This is the hollow shaft on which a robot's forearm rolls. It joins the drive's ring gear to the forearm through one bearing. Distances run forward from the bearing's rear face.

- Crossed-roller bearing 90 × 115 × 13, from 0 to 13; its inner ring is 98 outside and must be clamped endways.
- Ring gear behind: a 90 mm recess takes the shaft's end, with its floor at -8, and an O-ring in its wall, at -4.5, seals on the shaft and keeps the oil out of the bore. Its rim presses the inner ring through a shim, 0.5 mm thick as drawn and picked in steps of 0.05 mm to set the gears' mesh; the gear and its floor move with it.
- Lip seal for a 90 mm shaft, from 17 to 29.
- Forearm in front: face at 34, with a 90 mm pilot 2 deep.
- Eight M5 screws on an 81 mm circle run from the gear, through this part, into the forearm.
- A standing sleeve, 71 mm outside, passes through the middle.
- Loads: 80 N m of torque and at most 612 N m of bending. Oil outside, ±190° of travel.
- 1,500 a year.

Everything on this shaft runs on 90 mm, so it is a tube of that diameter with one shoulder. It is turned from C45 tube, drilled, ground on the 90 mm seats and blackened.

The bore is 72 mm, half a millimetre clear of the sleeve all round. The wall is then 9 mm, and the 5.5 mm screw holes on the 81 mm circle leave 1.75 mm on either side. Bending is no issue: 612 N m over 42,000 mm³ gives 15 MPa in the plain tube.

The shoulder is 98 mm across, as large as the bearing's inner ring, and 3 mm long, which leaves 1 mm to the seal. At the rear the shaft ends at -7.5, which is 0.5 mm short of the floor in the gear with the nominal shim. The screws therefore pull the gear's rim against the bearing, and the ring is squeezed between rim and shoulder. The gap is as wide as the shim, whichever is picked. If the shaft were 0.3 mm longer, the gap would be the shim's thickness less 0.3 mm, so at 0.3 mm or less the shaft would meet the floor first and the ring would stay loose. At the front the shaft reaches 2 mm into the forearm and centres it.

The model, in build123d:

```python
"""J4 spindle, drawn along z, which runs forward; the bearing's rear face lies at z = 151."""

import math
from collections import namedtuple
from build123d import *

LEAD_IN, FLARE = 0.5, math.tan(math.radians(30))
TIGHT = 0.01
SHIM = 0.5  # nominal; it is picked to set the gears' mesh
CLEAR = {2.5: 2.7, 3: 3.4, 4: 4.5, 5: 5.5, 6: 6.6, 8: 9, 10: 11, 16: 18}
PILOT_GROOVE_WIDTH = 2
PILOT_GROOVE_DEPTH = 1.2
J4_BEARING = (90, 115, 13)
J4_BEARING_X = 151
J4_SEAL = (90, 110, 12)
SPINDLE_BORE = 72
SPINDLE_PCD = 81
SPINDLE_NOSE_X = 143
ROOT_X = 185
FRONT, BACK, LEFT, RIGHT, UP, DOWN = (Vector(v) for v in [(1, 0, 0), (-1, 0, 0), (0, 1, 0), (0, -1, 0), (0, 0, 1), (0, 0, -1)])


def at_z(z):
    return Plane.XY.offset(z)


def spot(point, way, across=None):
    """A frame at the point whose z runs that way."""
    way = Vector(way)
    across = across or (LEFT if abs(way.X) > 0.9 else FRONT - way * way.X)
    return Location(Plane(point, across, way))


def spaced(count, first=0):
    return [first + k * 360 / count for k in range(count)]


def polar(r, angle):
    return r * math.cos(math.radians(angle)), r * math.sin(math.radians(angle))


def circle_of(d, angles, centre=(0, 0)):
    return [(centre[0] + u, centre[1] + v) for u, v in (polar(d / 2, a) for a in angles)]


def on(plane, *pairs):
    """Sketch points as points of the piece."""
    return [plane.from_local_coords(p) for p in pairs]


def outline(corners, inset=0):
    """A sketch through corners (u, v, radius), drawn in by the inset."""
    points = [Vector(u, v) for u, v, _ in corners]
    sense = math.copysign(1, sum(a.cross(b).Z for a, b in zip(points, points[1:] + points[:1])))
    arcs = []
    for before, point, after, (*_, r) in zip(points[-1:] + points, points, points[1:] + points[:1], corners):
        a, b = (before - point).normalized(), (after - point).normalized()
        half, middle, convex = math.radians(a.get_angle(b)) / 2, (a + b).normalized(), math.copysign(1, b.cross(a).Z * sense)
        point += middle * (convex * inset / math.sin(half))
        r = r and max(r - convex * inset, 0.5)
        arcs.append((point + a * (r / math.tan(half)), point + middle * (r / math.sin(half) - r), point + b * (r / math.tan(half))))
    return joined(arcs)


def joined(arcs):
    edges = []
    for arc, following in zip(arcs, arcs[1:] + arcs[:1]):
        if (arc[2] - arc[0]).length > 1e-6:
            edges.append(Edge.make_three_point_arc(*arc))
        edges.append(Edge.make_line(arc[2], following[0]))
    return Face(Wire(edges))


def disc(d, centre=(0, 0)):
    return Face(Wire.make_circle(d / 2, Plane((*centre, 0))))


def half_section(points):
    """The (r, z) sketch of a round piece."""
    return Face(Wire.make_polygon([(r, 0, z) for r, z in points]))


def pad(at, sketch, start, end, mode=Mode.ADD):
    way = at(end).origin - at(start).origin
    extrude(at(start) * sketch, way.length, way.normalized(), mode=mode)


Bore = namedtuple("Bore", "kind name points way d depth pitch", defaults=[0])
Flat = namedtuple("Flat", "name plane way corners rise")


def drilled(name, points, way, d, depth):
    return Bore("drill", name, points, way, d, depth)


def drill_point(r):
    return r * math.tan(math.radians(20))


def bore_profile(cut):
    r, depth = cut.d / 2, cut.depth
    if cut.kind in ("tap", "ream"):
        core, deep = (r - cut.pitch / 2, depth + 2 * cut.pitch) if cut.pitch else (r - 0.1, depth + 1)
        return [(0, 0), (r, 0), (r, -depth), (core, -depth), (core, -deep), (0, -deep - drill_point(core))]
    if cut.kind == "flare":
        return [(0, 0), (r + depth * FLARE, 0), (r - FLARE, -depth - 1), (0, -depth - 1)]
    if cut.kind == "seat":
        return [(0, 0), (r + LEAD_IN, 0), (r, -LEAD_IN), (r, -depth), (0, -depth)]
    return [(0, 0), (r, 0), (r, -depth), (0, -depth - (drill_point(r) if cut.kind == "drill" else 0))]


def machine(cuts):
    """Takes the milled faces, then the bores, out of the part in hand."""
    for cut in cuts:
        if isinstance(cut, Flat):
            extrude(cut.plane * outline(cut.corners), cut.rise, cut.way, mode=Mode.SUBTRACT)
    for kinds in (("seat", "room"), ("sink", "thread", "flare"), ("drill", "ream", "tap", "tap through")):
        tools = [spot(point, cut.way) * Solid.revolve(half_section(bore_profile(cut)), 360, Axis.Z)
                 for cut in cuts if isinstance(cut, Bore) and cut.kind in kinds for point in cut.points]
        if tools:
            add(tools, mode=Mode.SUBTRACT)


Round = namedtuple("Round", "start outside inside cuts chamfer groove", defaults=[(), (), LEAD_IN, None])


def stepped(start, steps, side, chamfer):
    """One flank of a turned piece as (r, z), each proud corner chamfered; side is 1 outside, -1 inside."""
    points = []
    for k, (d, end) in enumerate(steps):
        ends = []
        for other in (k - 1, k + 1):
            drop = side * (d - steps[other][0]) / 2 if 0 <= other < len(steps) else chamfer
            ends.append(0 if drop <= 0 or not d or not chamfer else drop if drop < chamfer + 0.4 else chamfer)
        first, last = (size and max(size, chamfer) for size in ends)
        points += [(d / 2 - side * ends[0], start), (d / 2, start + first), (d / 2, end - last), (d / 2 - side * ends[1], end)]
        start = end
    return [p for p, before in zip(points, [(-1, 0)] + points) if math.dist(p, before) > 1e-6]


def flanks(shape):
    inside = shape.inside or [(0, shape.outside[-1][1])]
    return stepped(shape.start, shape.outside, 1, shape.chamfer), stepped(shape.start, inside, -1, shape.chamfer)


def turn(shape):
    outside, inside = flanks(shape)
    revolve(half_section(outside + inside[::-1]), Axis.Z)
    if shape.groove:
        d, z = shape.groove
        pad(at_z, disc(d + 1) - disc(d - 2 * PILOT_GROOVE_DEPTH), z - PILOT_GROOVE_WIDTH / 2, z + PILOT_GROOVE_WIDTH / 2, Mode.SUBTRACT)


SPINDLE_SCREWS = circle_of(SPINDLE_PCD, spaced(8, 22.5))


def through_holes(points, screw, start, end):
    return drilled("screw holes", on(at_z(end), *points), UP, CLEAR[screw], end - start)


# The gap to the gear's floor is as wide as the shim, so that the screws squeeze the bearing's ring with any shim
J4_SPINDLE = Round(SPINDLE_NOSE_X + SHIM, [(J4_BEARING[0] + TIGHT, J4_BEARING_X + J4_BEARING[2]), (98, 167), (J4_SEAL[0], ROOT_X + 2)], [(SPINDLE_BORE, ROOT_X + 2)],
                   [through_holes(SPINDLE_SCREWS, 5, SPINDLE_NOSE_X, ROOT_X + 2)])
shape = J4_SPINDLE

with BuildPart() as piece:
    turn(shape)
    machine(shape.cuts)

result = piece.part
```
